A swinging suspension arm needs something solid to end its travel. That is this pin: it spans a forked aluminium block, and the arm strikes a polyurethane sleeve (10 × 6 mm, 22 mm long) that sits on it.

The block's two cheeks are 7 mm thick and 22.6 mm apart, 36.6 mm over their outer faces, with 6 mm bores reamed in line. The arm is 20 mm wide and centred between them. When the robot hits a door sill at speed, the arm presses on the pin with an estimated 4 kN. On the outer side a wheel turns 16 mm from the cheek.

The pin goes in from the inner side by hand, must not wander out under vibration, and has to come out again when the sleeve is worn. 8,000 a year.

The 6 mm bore sets the diameter, so the steel has to do the rest. The cheeks carry the pin inside their bores, so the span is taken from the middle of one to the middle of the other, 22.6 + 7 = 29.6 mm. The arm spreads 4 kN over 20 mm of it: 4,000 × (29.6/4 − 20/8) = 19.6 N m. On a 5.96 mm pin that is about 940 MPa. Mild steel would bend, and 42CrMo4 heat-treated to the usual 900 MPa yield falls just short. Tempered to 40 HRC it yields at about 1,100 MPa, and carbide tools still turn it. The pin is turned from such bar, parted off and blackened.

At 5.96 mm it slides into the reamed bores by hand. A 10 mm head, 2 mm thick, stops it at the inner cheek. At the other end a groove of 5 mm diameter and 0.75 mm width takes a standard DIN 6799 clip, which comes off with a screwdriver.

The length from head to groove is 37.1 mm, which leaves 0.5 mm of end play over the block. The tip stands less than 4 mm proud, far from the wheel, and has a 0.6 mm chamfer to find the second bore.

The model, in build123d:

```python
"""Stop pin."""

from build123d import *

ARM_W = 20
PIVOT_D = 10
BUSH_FLANGE = (18, 1)
EYE_PIN_D = 6
CHEEK_T = 7
BLOCK_GAP = ARM_W + 2 * BUSH_FLANGE[1] + 0.6
BLOCK_W = BLOCK_GAP + 2 * CHEEK_T
PIN_PLAY = 0.04
PIN_HEAD, PIN_TAIL = 2, 2.5
PIVOT_PIN, DAMPER_PIN = (PIVOT_D, BLOCK_W + 0.5, 8, 1.05), (EYE_PIN_D, ARM_W + 0.5, 5, 0.75)  # diameter, grip, groove's diameter and width
STOP_PIN = (EYE_PIN_D, PIVOT_PIN[1], *DAMPER_PIN[2:])


def outline(corners):
    """A polygon through corners (u, v) or (u, v, radius)."""
    with BuildSketch() as sketch:
        with BuildLine():
            Polyline([c[:2] for c in corners], close=True)
        make_face()
        for u, v, radius in (c for c in corners if len(c) == 3 and c[2]):
            fillet(sketch.vertices().sort_by_distance((u, v, 0))[0], radius)
    return sketch.sketch


def turned(points):
    """A solid of revolution from (radius, height) corners."""
    with BuildPart() as part:
        with BuildSketch(Plane.XZ):
            add(outline(points))
        revolve(axis=Axis.Z)
    return part.part


def pin(d, grip, groove_d, groove_w):
    r, end = d / 2 - PIN_PLAY / 2, grip + groove_w + PIN_TAIL
    return turned([(0, -PIN_HEAD), (d / 2 + 2, -PIN_HEAD), (d / 2 + 2, 0), (r, 0), (r, grip), (groove_d / 2, grip), (groove_d / 2, grip + groove_w), (r, grip + groove_w), (r, end - 0.6), (r - 0.6, end), (0, end)])


result = pin(*STOP_PIN)
```
